- Rear closure of an air cylinder with a rod through it. An adjustable stopper on that rod strikes the closure's outside to end the stroke.
- Datum: tube's rear face. Inward, the tube has M36 x 1 to 4.7, a relief to 6.0, a cone to 7.5, then a 33.2 mm seat to 14. Air enters at 12.5 through a 2.5 mm hole.
- The piston lands at 14.0 inward. The stopper, 26 mm across, lands 6.0 outward.
- Mounting-screw counterbores on the tube's face come within 19.5 mm of the axis.
- Holds a bush 19.06 mm h7 x 4.5, clear of the piston; a U-cup 16 x 21 x 2.4; an O-ring 30.5 x 1.5. Rod 16 mm.
- Loads: 665 N outward from 10 bar; 603 N outward from the piston or inward from the stopper, with blows of 0.15 J.
- Must come out for service.
- Yearly need: 3,000.

This closure is pushed out by air and piston and hit inward by the stopper, so it needs a seat in both directions. I screw it in with M36 x 1, with 3.4 turns engaged for the 665 N. A 38 mm flange lands on the tube's end face, so the stopper's blow bypasses the thread. At 19 mm radius the flange clears the counterbores by half a millimetre.

It is turned from 6061-T6 bar and anodised black. A neck at the flange lets the thread run out, so the flange seats fully. Low-strength threadlocker goes on the thread at assembly: it keeps the blows from unscrewing the closure, yet lets it come out for service.

Two 3.1 mm holes take a face pin spanner. On a 31 mm circle their inner edges are at 13.95 mm radius, outside the stopper's 13 mm, so its landing face stays whole.

Inside, a 29 mm nose leaves an air ring in the seat, and the bush pocket is 5 mm deep to sink the bush by 0.5 mm.

The model, in CadQuery:

```python
"""Head collar. Screws into the head end until its flange seats, and takes the stopper's blow there; z = 0 is its inner face."""

import cadquery as cq

EDGE = 0.3  # lead-in on bores and spigots
THREAD_LEAD = 0.7  # chamfer at a thread's start, in pitches
SEAT_D = 33.2
HEAD_COLLAR_DEPTH = 14
HEAD_THREAD, HEAD_PITCH = 36, 1  # M36 x 1, a ring thread with 3.4 turns engaged
COLLAR_D = SEAT_D - 0.08
NOSE_D, NOSE_L = 29, 3  # leaves a ring-shaped air way to the piston
FLANGE_D, FLANGE_L, FLANGE_CHAMFER = 38, 6, 1
HEAD_COLLAR_L = HEAD_COLLAR_DEPTH + FLANGE_L
HEAD_THREAD_L, HEAD_NECK_D, HEAD_NECK_W = 5.6, 34.5, 1.3
PIN_HOLE_D, PIN_HOLE_DEPTH, PIN_CIRCLE = 3.1, 3, 31  # for a face pin spanner
ROD_HOLE = 16.5
GASKET_GROOVE_D, GASKET_GROOVE_W, GASKET_GROOVE_Z = SEAT_D - 2.4, 2, 4.1  # from the inner face
SEAL_GROOVE_D, SEAL_GROOVE_W, SEAL_GROOVE_Z = 21, 2.65, 6.1  # from the inner face
BUSH_SEAT_D = 19
BUSH_SEAT_L = 5
ROD_D = 16


def ring(d1, d2, z, width):
    """Square ring or groove between two diameters, from z on."""
    return cq.Workplane("XY", origin=(0, 0, z)).circle(d2 / 2).circle(d1 / 2).extrude(width)


def rims(body, *places):
    """The circular edges at the given (diameter, z) places."""
    return body.edges("%CIRCLE").filter(
        lambda edge: any(abs(2 * edge.radius() - d) < 0.001 and abs(edge.Center().z - z) < 0.001 for d, z in places)
    )


thread_start = HEAD_COLLAR_DEPTH - HEAD_THREAD_L
collar = (
    cq.Workplane("XY")
    .circle(NOSE_D / 2).extrude(NOSE_L)
    .faces(">Z").workplane().circle(COLLAR_D / 2).extrude(thread_start - NOSE_L)
    .faces(">Z").workplane().circle(HEAD_THREAD / 2).extrude(HEAD_THREAD_L)
    .faces(">Z").workplane().circle(FLANGE_D / 2).extrude(FLANGE_L)
    .faces(">Z").workplane().hole(ROD_HOLE)
    .faces("<Z").workplane().hole(BUSH_SEAT_D, BUSH_SEAT_L)
)
collar = rims(collar, (NOSE_D, 0), (BUSH_SEAT_D, 0), (COLLAR_D, NOSE_L), (ROD_HOLE, HEAD_COLLAR_L)).chamfer(EDGE)
collar = rims(collar, (HEAD_THREAD, thread_start)).chamfer(THREAD_LEAD * HEAD_PITCH)
collar = rims(collar, (FLANGE_D, HEAD_COLLAR_L)).chamfer(FLANGE_CHAMFER)
collar = (
    collar
    .cut(ring(HEAD_NECK_D, FLANGE_D, HEAD_COLLAR_DEPTH - HEAD_NECK_W, HEAD_NECK_W))
    .cut(ring(GASKET_GROOVE_D, SEAT_D, GASKET_GROOVE_Z, GASKET_GROOVE_W))
    .cut(ring(ROD_D, SEAL_GROOVE_D, SEAL_GROOVE_Z, SEAL_GROOVE_W))
    .faces(">Z").workplane(origin=(0, 0, HEAD_COLLAR_L))
    .polarArray(PIN_CIRCLE / 2, 0, 360, 2)
    .hole(PIN_HOLE_D, PIN_HOLE_DEPTH)
)

result = collar
```
